A small stepper motor drives the toothed belt of a lamp slide, and this part holds the motor on the aluminium tie that carries the slide. Taking the motor's upright axis and the tie's top face as datum, the tie's front face lies 23 mm behind the axis, and two M4 tapped holes open in its top 38 mm behind the axis, 24 mm apart. The motor is a NEMA 17, 42.3 mm square, hanging with its face level with the tie's top; it has a pilot 22 mm in diameter and 2 mm high, and four M3 holes 4.5 mm deep on a 31 mm square. The pulley's lower flange turns 5 mm above the tie's top. The belt pulls along the tie with up to 26 N, and is tensioned at its other end. 60 are needed a year.

Everything lies on one level, so a flat plate on top of tie and motor does the job without a bend. I laser it from 4 mm S235, tumble it and plate it with zinc. Four millimetres leaves 1 mm under the pulley, and an M3 × 8 screw gets 4 mm of thread in the motor's 4.5 mm holes.

The belt pulls in the plane of the plate, where it is stiffest. The turning moment is 26 N × 38 mm = 988 N mm, or 41 N on each of two screws 24 mm apart, which friction under M4 heads holds.

The plate is 46 × 70 mm with 4 mm corners: 23 mm to each side and in front of the axis, and 47 mm behind it, which leaves almost 7 mm of metal behind the holes of the tie screws. A 22.3 mm hole centres the pilot. The tie screws have plain 4.5 mm holes, since the belt isn't tensioned here.

The part in FreeCAD (millimetres):

```python
"""Lamp motor plate."""

import FreeCAD as App
import Part
from FreeCAD import Vector

BELT_PLATE_T = 4
NEMA_17 = {"pitch": 31, "screw": 3, "pilot": 22}
METRIC = {3: 3.4, 4: 4.5}  # clearance hole diameters


def grid(xs, ys, zs):
    return [Vector(x, y, z) for x in xs for y in ys for z in zs]


def pair(half, middle=0):
    return (middle - half, middle + half)


def rod(d, z0, z1, place=Vector(0, 0, 0)):
    return Part.makeCylinder(d / 2, z1 - z0, place + Vector(0, 0, z0))


LAMP_MOTOR_SCREWS = grid(pair(NEMA_17["pitch"] / 2), pair(NEMA_17["pitch"] / 2), [0])
BELT_PLATE_SCREWS = grid(pair(12), [38], [0])

plate = Part.makeBox(46, 70, BELT_PLATE_T, Vector(-23, -23, 0))
corners = [e for e in plate.Edges if e.BoundBox.ZLength > BELT_PLATE_T / 2]
plate = plate.makeFillet(4, corners)

holes = [rod(NEMA_17["pilot"] + 0.3, -1, BELT_PLATE_T + 1)]
holes += [rod(METRIC[NEMA_17["screw"]], -1, BELT_PLATE_T + 1, p) for p in LAMP_MOTOR_SCREWS]
holes += [rod(METRIC[4], -1, BELT_PLATE_T + 1, p) for p in BELT_PLATE_SCREWS]
plate = plate.cut(holes)

result = plate
Part.show(result)
```
